- In a robot arm's joint, this part holds the motor's stator, the rotor's rear bearing and the brake. Depths are measured back from the face of the arm link that holds the joint.
- Link: a wall from 0 to 4 mm with a 68 mm bore. Eight M4 screws on a 75 mm circle come through it from the front, and must find their thread here. A 3 mm dowel on that circle, midway between two screws, reaches 9 mm deep.
- Front bearing plate: a 67.94 mm spigot, reaching 6 mm deep, sets the common axis.
- Stator: 67.92 mm across, bonded in; the stack's rear end is at 32 mm. Its winding head goes 4 mm further, 64 mm across and 42.8 mm inside, and must not touch. Its leads leave rearward, and turn outward in front of the brake. The rotor, 39.8 mm across, also ends at 32 mm.
- Rear bearing: 20 x 32 x 7, from 33 to 40 mm, free to slide against a 1 mm disc spring behind it.
- Brake: 56 mm across, seats at 43 mm, three M3 screws on a 49 mm circle, one of them in line with the dowel.
- Motor torque up to 1.5 N m; 300 a year.

Everything here shares one axis, so I turn the housing from 6061, from both ends.

A 68 mm bore takes the stator and the plate's spigot. The stack stands on a 1 mm ledge at 32 mm. Behind the ledge a trough reaches 37.5 mm, which leaves the winding head 1.5 mm of air. The bearing's seat rises inside that trough, so bearing and winding share the same length. The seat is 32.02 mm, a sliding fit, and 1 mm deeper than the bearing for the spring.

The flange is 84 mm across and 8 mm thick, to give the M4 screws 7 to 8 mm of thread. The can behind it needs only 1.4 mm of wall, since the motor's torque is small. The back carries three M3 threads for the brake and a 10 mm hole for the leads.

The model, in CadQuery:

```python
"""Motor housing 25. z = 0 is the link's face, and depths run toward -z. Goes in from behind the link's wall, and is the nut of the M4 screws. The stack stands on its ledge, and the rear winding head lies free in the trough inside it.
Its bearing slides in an H7 seat against a disc spring; the front bearing locates the rotor."""

import cadquery as cq

EDGE = 0.5  # lead-in chamfer
SEAT = 0.01  # twice this is the rear bearing's play in its sliding seat
PIN_FREE = 0.1
BEARINGS = {"626": (6, 19, 6), "MR128": (8, 12, 3.5), "688": (8, 16, 5), "6800": (10, 19, 5), "6900": (10, 22, 6), "6902": (15, 28, 7), "6804": (20, 32, 7), "6904": (20, 37, 9), "6004": (20, 42, 12),
            "6806": (30, 42, 7), "6810": (50, 65, 7)}
SET_D = {25: 85, 32: 110}
SET_SCREW_R = {25: 37.5, 32: 50}
SET_SCREW = {25: 4, 32: 5}
MOTOR_D = {25: 68, 32: 76}
MOUNT_T = 4
FLANGE_T = 8
STATOR_Z = -32
ROTOR_BEARINGS = (-40, -3)
REAR_FLOAT = 1
BRAKE_Z = (-58, -43)
BRAKE_SCREW_R = {25: 24.5, 32: 30}
MOTOR_WAY = {25: (24.5, -10), 32: (29, -10)}
WINDING_HEAD = 4
WINDING_ROOM = 1.5
STATOR_LEDGE = 1

size = 25

r, bore, rear, flange = SET_D[size] / 2 - 0.5, MOTOR_D[size] / 2, ROTOR_BEARINGS[0], -MOUNT_T - FLANGE_T
can, boss, seat, floor = bore + 1.4, BRAKE_SCREW_R[size] + 3.5, (BEARINGS["6804"][1] + 2 * SEAT) / 2, STATOR_Z - WINDING_HEAD - WINDING_ROOM
back = BRAKE_Z[1]

# The turned piece's section, as (r, z)
section = [
    (13.5, back),
    (boss - EDGE, back), (boss, back + EDGE),
    (boss, floor - 2),
    (can - EDGE, floor - 2), (can, floor - 2 + EDGE),
    (can, flange),
    (r - EDGE, flange), (r, flange + EDGE),
    (r, -MOUNT_T),
    (bore + EDGE, -MOUNT_T), (bore, -MOUNT_T - EDGE),
    (bore, STATOR_Z),
    (bore - STATOR_LEDGE, STATOR_Z),
    (bore - STATOR_LEDGE, floor),
    (seat + 3, floor),
    (seat + 3, rear + 7),
    (seat + EDGE, rear + 7), (seat, rear + 7 - EDGE),
    (seat, rear - REAR_FLOAT),
    (13.5, rear - REAR_FLOAT),
]
part = cq.Workplane("XZ").polyline(section).close().revolve(360, (0, 0, 0), (0, 1, 0))

flange_plane = cq.Workplane("XY", origin=(0, 0, flange))
back_plane = cq.Workplane("XY", origin=(0, 0, back))

part = (
    part.copyWorkplane(flange_plane)
    .polarArray(SET_SCREW_R[size], 22.5, 360, 8)
    .circle(SET_SCREW[size] / 2)
    .cutBlind(FLANGE_T)
    # For the dowel that clocks the housing to the link and the bearing plate.
    .copyWorkplane(flange_plane)
    .pushPoints([(SET_SCREW_R[size], 0)])
    .circle((3 + PIN_FREE) / 2)
    .cutBlind(FLANGE_T)
    .copyWorkplane(back_plane)
    .polarArray(BRAKE_SCREW_R[size], 0, 360, 3)
    .circle(3 / 2)
    .cutBlind(floor - back)
    .copyWorkplane(back_plane)
    .pushPoints([MOTOR_WAY[size]])
    .circle(10 / 2)
    .cutBlind(floor - back)  # the motor's leads
)

result = part
```
